- Joins a robot's arm to a hand that carries one end of a pan. Distances run forward from the arm block's front face, along the wrist's axis.
- Arm block: a 20 mm bore, 5 mm deep. An M8 screw comes through from behind and reaches 10 beyond the face. A 5 mm dowel stands 9 proud, 17 above the axis, measured parallel to the spacer's end face.
- Hand: plastic, with a round back 44 across that begins at 72. Its bore is 24.5 across and 61 deep. It slides on from the front.
- A steel spacer, 10 across, is fixed in the hand. It must seat metal on metal 11 inboard of the axis, at 122, clamped by an M5 screw that reaches 9 beyond it.
- Load: 59 N at 176 and 50 N at 339 ahead of the face, both 36 inboard of the axis.
- One part must fit left and right arms.
- Hand and pan come off for washing.
- 400 a year.

Everything here is round except one seat, so the wrist is turned from 6061-T6 bar and gets a single milled flat.

A 58 mm flange spreads the moment over the block, and a 19.9 mm pilot centres it. The neck is 44 mm across, to run on into the hand's back. The spigot is 24 mm across and 60 mm long. At its root the loads give 59 x 104 + 50 x 267 = 19.5 N m, which is 14 MPa.

On a round spigot the offset load would turn the hand with 109 N x 36 mm = 3.9 N m. The spacer therefore seats on a flat, 11 mm from the axis. The flat starts 18 mm from the tip and runs out in the tip's taper, 15.5 mm long, so the spacer slides onto it with the hand. The M5 thread lies in the flat, 10 mm from the tip.

Inboard is left on one arm and right on the other. Two opposite dowel holes let the same wrist be fitted either way up.

CAD program (FreeCAD, mm):

```python
"""Wrist. Its spigot carries the hand, and takes the pan's rear screw. The flat runs out at the tip, so that the spacer slides onto it with the hand.
z runs forward from the arm block's front face, and -x inboard. ARM_END, HAND_BACK and PAN_SCREW_YS are places along the robot's own y, which runs backward."""

import FreeCAD as App
import Part
from FreeCAD import Vector
from math import atan, cos, degrees, radians, sin

SIDES = (-1, 1)  # the two dowel holes, on opposite sides of the axis
COARSE, TAP_DRILL = {3: 0.5, 4: 0.7, 5: 0.8, 6: 1, 8: 1.25}, {3: 2.5, 4: 3.3, 5: 4.2, 6: 5, 8: 6.8}  # ISO 261 pitches
DOWEL_SLIP = 5.03
DOWEL_DEEP = 10
ARM_IN = 252
ARM_W = 68
ARM_END = -228
ARM_END_TOP = 700
ARM_END_H = 68
WRIST_X, WRIST_Z = ARM_IN + ARM_W / 2, ARM_END_TOP - ARM_END_H / 2
WRIST_D = 44
WRIST_FLANGE_D = 58
WRIST_FLANGE_T = 8
WRIST_PROUD = 8
PAN_W = 530
PAN_DEEP = 65
PAN_T = 0.8
PAN_FLANGE = 15
PAN_TAPER = 4
PAN_Z = 680
PAN_DRAFT = degrees(atan(PAN_TAPER / PAN_DEEP))
PAN_SCREW_YS, PAN_SCREW_REACH = (-358, -422), (WRIST_X - PAN_W / 2 + PAN_FLANGE) * cos(radians(PAN_DRAFT)) + (PAN_Z - WRIST_Z) * sin(radians(PAN_DRAFT))  # from the end wall to the wrist's axis
HAND_BACK = -308
HAND_SPIGOT_D = 24
HAND_SPIGOT_L = 60
WRIST_TAP = 18
SPIGOT_TAP = 13
PAN_SPACER_L = 25
SPIGOT_FLAT, SPIGOT_FLAT_L = PAN_SCREW_REACH - PAN_T - PAN_SPACER_L, 18  # the spacer's seat: from the wrist's axis, and back from its tip
PILOT_L = 4
WRIST_PILOT_D = 20


def bore(part, d, depth, places):
    """Cuts holes from the part, each from a place's point along its direction."""
    return part.cut([Part.makeCylinder(d / 2, depth, point, direction) for point, direction in places])


def tapped(part, d, depth, places):
    """Blind threads, each with its core hole three pitches deeper."""
    part = bore(part, d, depth, places)
    return bore(part, TAP_DRILL[d], depth + 3 * COARSE[d], places)


def reamed(part, d, places):
    """Blind dowel holes, each ending in the drill's point."""
    part = bore(part, d, DOWEL_DEEP, places)
    return part.cut([Part.makeCone(d / 2, 0, 0.3 * d, point + direction * DOWEL_DEEP, direction) for point, direction in places])


def turned(profile):
    """Revolves an outline of (diameter, z) about z."""
    points = [Vector(d / 2, 0, z) for d, z in profile]
    half = Part.Face(Part.makePolygon(points + points[:1]))
    return half.revolve(Vector(0, 0, 0), Vector(0, 0, 1), 360)


WRIST_FACE = ARM_END - WRIST_PROUD
WRIST_L = WRIST_FACE - HAND_BACK
WRIST_OUTSIDE = [(WRIST_PILOT_D - 1.1, -PILOT_L), (WRIST_PILOT_D - 0.1, 0.5 - PILOT_L), (WRIST_PILOT_D - 0.1, 0), (WRIST_FLANGE_D - 1, 0), (WRIST_FLANGE_D, 0.5), (WRIST_FLANGE_D, WRIST_FLANGE_T - 2),
                 (WRIST_D, WRIST_FLANGE_T + 3), (WRIST_D, WRIST_L - 0.5), (WRIST_D - 1, WRIST_L), (HAND_SPIGOT_D, WRIST_L), (HAND_SPIGOT_D, WRIST_L + HAND_SPIGOT_L - 5), (HAND_SPIGOT_D - 4, WRIST_L + HAND_SPIGOT_L)]
CLOCK_R = 17  # one dowel, in the upper of two holes, turns the wrist's cross hole square to the pan's wall
WRIST_CLOCKS = [(Vector(0, a * CLOCK_R, 0), Vector(0, 0, 1)) for a in SIDES]
CROSS_HOLE = (Vector(-SPIGOT_FLAT, 0, WRIST_FACE - PAN_SCREW_YS[0]), Vector(1, 0, 0))

wrist = turned([(0, -PILOT_L), *WRIST_OUTSIDE, (0, WRIST_L + HAND_SPIGOT_L)])
wrist = wrist.cut(Part.makeBox(HAND_SPIGOT_D, HAND_SPIGOT_D, SPIGOT_FLAT_L,
                               Vector(-SPIGOT_FLAT - HAND_SPIGOT_D, -HAND_SPIGOT_D / 2, WRIST_L + HAND_SPIGOT_L - SPIGOT_FLAT_L)))
wrist = tapped(wrist, 8, WRIST_TAP, [(Vector(0, 0, -PILOT_L), Vector(0, 0, 1))])
wrist = tapped(wrist, 5, SPIGOT_TAP, [CROSS_HOLE])
wrist = reamed(wrist, DOWEL_SLIP, WRIST_CLOCKS)

result = wrist
Part.show(result)
```
